The part wanted here gathers the pull of three small planet gears and passes it to a pinion, inside a greased gearhead. It turns at up to 667 rpm.

Measure from the face that looks at the planets. Their pins sit 16.2 mm off the axis at 90°, 210° and 330°. Each has a 5.02 mm end, 6.3 long, to be held here, and a 6 mm journal with a 12 mm thrust washer against the face. The planet's middle is 4.6 mm off the face.

On the other side is the pinion, with a 12.03 mm shank 11 mm long. Its 4 mm wide key stands 1.5 mm proud at 0°. Between the pinion's teeth and this part lies the next stage's plate: bore 22 mm, nearest face 7.3 mm from the datum. A toothed ring of 56.8 mm bore surrounds everything.

Peak torque is 8.6 N m, so 177 N on each pin. Make 3,000 a year.

The plate in between decides the shape. A 20 mm hub passes through its 22 mm bore, so the pinion's shank is gripped over its full 11 mm. The disc behind it is 6.5 mm thick and stays 0.8 mm clear of the plate.

That thickness also serves the pins, which are held at one end only: the seat is longer than the 4.6 mm lever on which 177 N pulls. The holes are 5.00 mm, a press fit of 0.02 mm, with a small countersink at the mouth. Outside them the 44 mm disc leaves 3.3 mm of steel, and it backs nearly the whole of each washer.

The bore is 12.00 mm, pressed on with 0.03 mm. A keyway 1.8 mm deep clears the key's top by 0.3 mm, and takes over if the fit should slip.

42CrMo4 stands the hoop stress of these fits without a later hardening that would move the holes. The part is turned, then drilled and reamed, and its keyway is broached.

The model, in FreeCAD:

```python
"""First carrier. Its z points to the rear, toward the planets: the hub ends at z = 0, and the face from which the brief measures is at z = 11."""

import math
import FreeCAD as App
import Part
from FreeCAD import Vector

LEAD_IN = 0.3
MODULE = 0.4
RING_TEETH = 144
SUN1_TEETH = 18
PLANET1_TEETH = (RING_TEETH - SUN1_TEETH) // 2
PIN1_CIRCLE = MODULE * (SUN1_TEETH + PLANET1_TEETH)
PLANET_ANGLES = (90, 210, 330)
PIN1_END_D = 5
PIN1_MOUTH = 0.1
CARRIER1_D = 44
CARRIER1_T = 6.5
CARRIER1_HUB_D = 20
CARRIER1_L = 11
SUN2_SHANK = 12
SUN_KEY_W = 4
HUB_KEYWAY = 1.8


def polar(radius, angle):
    return radius * math.cos(math.radians(angle)), radius * math.sin(math.radians(angle))


def spots(circle, angles):
    return [polar(circle / 2, angle) for angle in angles]


def chamfered(corners):
    """(diameter, z) points of a turned outline; a third number chamfers that corner."""
    points = []
    for k, (d, z, *size) in enumerate(corners):
        if not size:
            points.append((d, z))
            continue
        for other in (corners[k - 1], corners[(k + 1) % len(corners)]):
            share = size[0] / math.hypot((other[0] - d) / 2, other[1] - z)
            points.append((d + (other[0] - d) * share, z + (other[1] - z) * share))
    return points


def half_section(corners):
    """The face that is revolved about z."""
    points = [Vector(d / 2, 0, z) for d, z in chamfered(corners)]
    return Part.Face(Part.makePolygon(points + points[:1]))


CARRIER1_OUTSIDE = [(CARRIER1_HUB_D, 0, LEAD_IN), (CARRIER1_HUB_D, CARRIER1_L - CARRIER1_T), (CARRIER1_D, CARRIER1_L - CARRIER1_T, LEAD_IN), (CARRIER1_D, CARRIER1_L, LEAD_IN)]

section = half_section([(SUN2_SHANK, 0, LEAD_IN), *CARRIER1_OUTSIDE, (SUN2_SHANK, CARRIER1_L, LEAD_IN)])
carrier = section.revolve(Vector(0, 0, 0), Vector(0, 0, 1), 360)

down = Vector(0, 0, -1)
for x, y in spots(PIN1_CIRCLE, PLANET_ANGLES):
    mouth = Vector(x, y, CARRIER1_L)
    carrier = carrier.cut(Part.makeCylinder(PIN1_END_D / 2, CARRIER1_T, mouth, down))
    carrier = carrier.cut(Part.makeCone(PIN1_END_D / 2 + PIN1_MOUTH, PIN1_END_D / 2, PIN1_MOUTH, mouth, down))

keyway = Part.makeBox(SUN2_SHANK / 2 + HUB_KEYWAY, SUN_KEY_W, CARRIER1_L, Vector(0, -SUN_KEY_W / 2, 0))
carrier = carrier.cut(keyway)

result = carrier
Part.show(result)
```
